Design the folding blade for a drone's rotors that turn anticlockwise seen from above; two blades make a propeller, and 240 are needed a year. A bush 24.8 mm outside and 13 mm long is glued in its eye, centred 42 mm from the shaft; the blade swings with it by hand on a 10 mm sleeve, between washers 28 mm across. The next rotor limits the tip to a radius of 514 mm. Each blade lifts 67 N in hover at about 2,330 rpm and 125 N at most. In air at 100 °C that peak takes 3,600 rpm. The motor gives each propeller 7 N·m continuously and 12 N·m for seconds.

At 240 a year a mould is justified, and glass-filled PA6 gives a repeatable blade. It sets the limit of the design, because the blade's own pull is the main load: an estimated 124 g gives about 4.0 kN at 3,600 rpm.

The eye takes that pull as a strap round the bush, 34 mm outside, 25 mm inside and 13 mm high. Its two legs have 2 × 4.5 × 13 = 117 mm², so the mean stress is 34 MPa, with an estimated 48 MPa at the bore. Damp material at room temperature breaks at about 110 MPa; strength at 100 °C is to be tested.

The tip is at 508 mm. The chord is widest, 79 mm, at a radius of 130 mm and narrows to 17 mm. The pitch angle falls from about 23° to 6°, for an advance of 330 mm a turn over the outer part.

Sections are sheared to their pitch, not rotated, and both edges have a 1.2 mm land, so two mould halves part cleanly. The thick inner part is cored from below by four grooves, which leave a 3.6 mm skin and ribs of about 2.8 mm.

CAD program (FreeCAD, mm):

```python
"""Blade CCW. The origin is in the middle of the eye, 42 mm from the shaft, with x toward the tip and z up."""

import FreeCAD as App
import Part
from FreeCAD import Vector
import math

Y = Vector(0, 1, 0)
Z = Vector(0, 0, 1)
DRAFT = 1
PROP_R, BLADE_PIVOT, ROOT_R, ROOT_T = 508, 42, 17, 13
ROOT_BORE = 25
BLADE_EDGE = 1.2  # land on both edges
BLADE_SKIN, BLADE_RIB, GROOVES, GROOVE_END, GROOVED = 3.6, 2.8, 4, 185, 0.8  # the thick inner part is cored from below, over this share of its chord
BLADE_CAMBER, CAMBER_RUN = 0.045, (30, 130)  # of the chord, and where it grows from nothing
BLADE_ROWS = [(0, 30, 12, 0, 15, 0), (18, 31, 12, 0, 15.5, 0.3), (36, 39, 11.5, 13, 18, 5), (60, 62, 9.5, 23, 22, 12), (88, 79, 7.5, 22, 26, 16),
              (130, 78, 5.3, 17, 26, 16), (200, 69, 4.3, 12, 24, 16), (280, 58, 4.1, 9.3, 21, 17), (360, 46, 3.6, 7.4, 17, 18),
              (430, 35, 2.9, 6.3, 13, 19), (455, 28, 2.6, 6, 9, 19), (PROP_R - BLADE_PIVOT, 17, 2.2, 6, 2, 18.5)]


def turned(profile):
    """Revolves (radius, z) points about Z."""
    points = [Vector(r, 0, z) for r, z in profile]
    return Part.Face(Part.makePolygon(points + points[:1])).revolve(Vector(0, 0, 0), Z, 360)


def between(rows, at):
    """The row at a place, on smooth curves through the given rows that never overshoot them."""
    k = min(max(sum(r[0] <= at for r in rows) - 1, 0), len(rows) - 2)

    def rate(i, c):
        return (rows[i + 1][c] - rows[i][c]) / (rows[i + 1][0] - rows[i][0])

    def slope(i, c):
        p, q = rate(max(i - 1, 0), c), rate(min(i, len(rows) - 2), c)
        return 2 * p * q / (p + q) if p * q > 0 else 0

    h = rows[k + 1][0] - rows[k][0]
    t = (at - rows[k][0]) / h
    return (at, *((1 + 2 * t) * (1 - t) ** 2 * rows[k][c] + t * (1 - t) ** 2 * h * slope(k, c) + t * t * (3 - 2 * t) * rows[k + 1][c]
                  + t * t * (t - 1) * h * slope(k + 1, c) for c in range(1, len(rows[0]))))


def blade_stations():
    span = BLADE_ROWS[-1][0]
    return [between(BLADE_ROWS, span * (0.35 * k / 29 + 0.325 * (1 - math.cos(math.pi * k / 29)))) for k in range(30)]


def camber_point(hand, u, x, chord, thickness, pitch, lead_y, lead_z):
    """On a section's arched middle line, at the share u of the chord."""
    grown = min(max((x - CAMBER_RUN[0]) / (CAMBER_RUN[1] - CAMBER_RUN[0]), 0), 1)
    arch = BLADE_CAMBER * grown ** 2 * (3 - 2 * grown) * 4 * u * (1 - u)
    return Vector(x, hand * (lead_y - chord * u), lead_z + chord * (arch - u * math.tan(math.radians(pitch))))


CHORD_SHARES = (0, 0.03, 0.1, 0.22, 0.4, 0.6, 0.8, 1)


def skin_point(hand, u, side, *row):
    """On a section's upper or lower face."""
    x, _, thickness = row[:3]
    upper = 0.5 + 0.25 * min(x / 90, 1)
    fullness = 2.6 * math.sqrt(u + 0.002) * (1 - u) - 0.116 * (1 - u) ** 8
    swell = (thickness - BLADE_EDGE) * fullness * (upper if side > 0 else 1 - upper)
    return camber_point(hand, u, *row) + Z * (side * (BLADE_EDGE / 2 + swell))


def spline(points):
    curve = Part.BSplineCurve()
    curve.interpolate(Points=points, Parameters=[float(k) for k in range(len(points))])
    return curve.toShape()


def blade_section(hand, *row):
    """A cambered aerofoil with a land on each edge, sheared to its pitch so that it leaves the mould."""
    over, under = ([skin_point(hand, u, side, *row) for u in CHORD_SHARES] for side in (1, -1))
    return Part.Wire([spline(over), Part.LineSegment(over[-1], under[-1]).toShape(), spline(under[::-1]),
                      Part.LineSegment(under[0], over[0]).toShape()])


def groove_section(hand, k, *row):
    """Between two ribs, from the skin down."""
    chord, depth = row[1], 14
    rib = BLADE_RIB / chord
    pitch = (GROOVED - rib / 4) / GROOVES
    roof = [skin_point(hand, 1.25 * rib + pitch * k + (pitch - rib) * share, 1, *row) - Z * BLADE_SKIN for share in (0, 1)]
    flare = Y * (hand * depth * math.tan(math.radians(DRAFT)))
    return Part.makePolygon([*roof, roof[1] - Z * depth - flare, roof[0] - Z * depth + flare, roof[0]])


def loft(sections):
    return Part.makeLoft(sections, True, False, False, 8)


def blade_grooves(hand):
    rows = [row for row in blade_stations() if row[0] < GROOVE_END]
    return [loft([groove_section(hand, k, *row) for row in rows]) for k in range(GROOVES)]


hand = 1

edge = ROOT_R - 0.1
part = loft([blade_section(hand, *row) for row in blade_stations()])
part = part.cut(blade_grooves(hand))
part = part.fuse(turned([(0, -ROOT_T / 2), (edge, -ROOT_T / 2), (ROOT_R, -1), (ROOT_R, 2.5), (edge, ROOT_T / 2), (0, ROOT_T / 2)])).removeSplitter()
part = part.cut(Part.makeCylinder(ROOT_BORE / 2, 2 * ROOT_T, Vector(0, 0, -ROOT_T)))

result = part
Part.show(result)
```
